A 10 mm glass-fibre rod lifts the three blades of a switch. At each blade it passes through two riveted steel cheeks, and this bush seats it there.

- Datum: the rod's axis, at the middle of the blade's thickness.
- The cheeks are 1.5 mm thick, with inner faces 3 mm apart. Each has a 14.2 mm hole on the datum and an edge at 15 mm radius round it.
- The blade lies between the same cheeks. Its straight back edge is 9 mm from the datum.
- Washers of 18 mm outside diameter press on the cheeks' outer faces when the crossbar is clamped up. They must not pull the cheeks together, nor touch the bush.
- The rod pulls each blade with up to 312 N, across its axis.
- The rod must slide through by hand at assembly.
- It works indoors, touching live metal. We need 30,000 a year.

Without a bush the rod would hang on two blanked sheet edges, which could cut its fibres: 312 / (10 x 3) = 10.4 MPa. A smooth bore 5.4 mm long would lower that to 312 / (10 x 5.4) = 5.8 MPa, but only if the rod touched its whole length. Draft opens the bore by 0.09 mm a side, so the rod bears mainly at the narrow end: on 1 mm there, 312 / (10 x 1) = 31 MPa. The rod stands about 100 MPa across its fibres, so it won't crush, but the narrow mouth is drawn sharp and could cut them as a sheet edge would. That mouth must be rounded to 0.5 mm radius before the mould is made.

The middle of the bush is a 3 mm disc, as thick as the blade. It fills the space between the cheeks, so the clamped washers can't bend them inward. At 27 mm across it supports almost the whole area under the washers and stays 1.5 mm inside the cheeks' edge. One side is cut flat 8.7 mm from the axis, because a full disc would run into the blade.

The 14 mm hubs centre the bush in both cheeks. They end 0.3 mm below the outer faces, so the washers bear on steel.

It is compression moulded from polyester BMC, parted at the disc's face. Draft widens its bore from 10.2 to 10.4 mm.

The model, in FreeCAD:

```python
"""Lug bush."""

from math import radians, sqrt, tan

import FreeCAD as App
import Part
from FreeCAD import Vector

DRAFT = 1
BLADE_T = 3
HEEL_R = 11
DISC_D = 27
BAR_OUT = 20
HUB_D = 14
HUB_L = 5.4
BAR_BORE = 10.2

# the flat lies along the blade's back
flat_y = -(BAR_OUT - HEEL_R - 0.3)
flat_x = sqrt((DISC_D / 2) ** 2 - flat_y ** 2)
right = Vector(flat_x, flat_y, -BLADE_T / 2)
left = Vector(-flat_x, flat_y, -BLADE_T / 2)
rim = Part.Arc(right, Vector(0, DISC_D / 2, -BLADE_T / 2), left).toShape()
profile = Part.Wire([rim, Part.makeLine(left, right)])
disc = Part.Face(profile).extrude(Vector(0, 0, BLADE_T))

base = Vector(0, 0, -HUB_L / 2)
hub = Part.makeCylinder(HUB_D / 2, HUB_L, base)
bore = Part.makeCone(BAR_BORE / 2 + HUB_L * tan(radians(DRAFT)), BAR_BORE / 2, HUB_L, base)

bush = disc.fuse(hub).removeSplitter().cut(bore)

result = bush
Part.show(result)
```
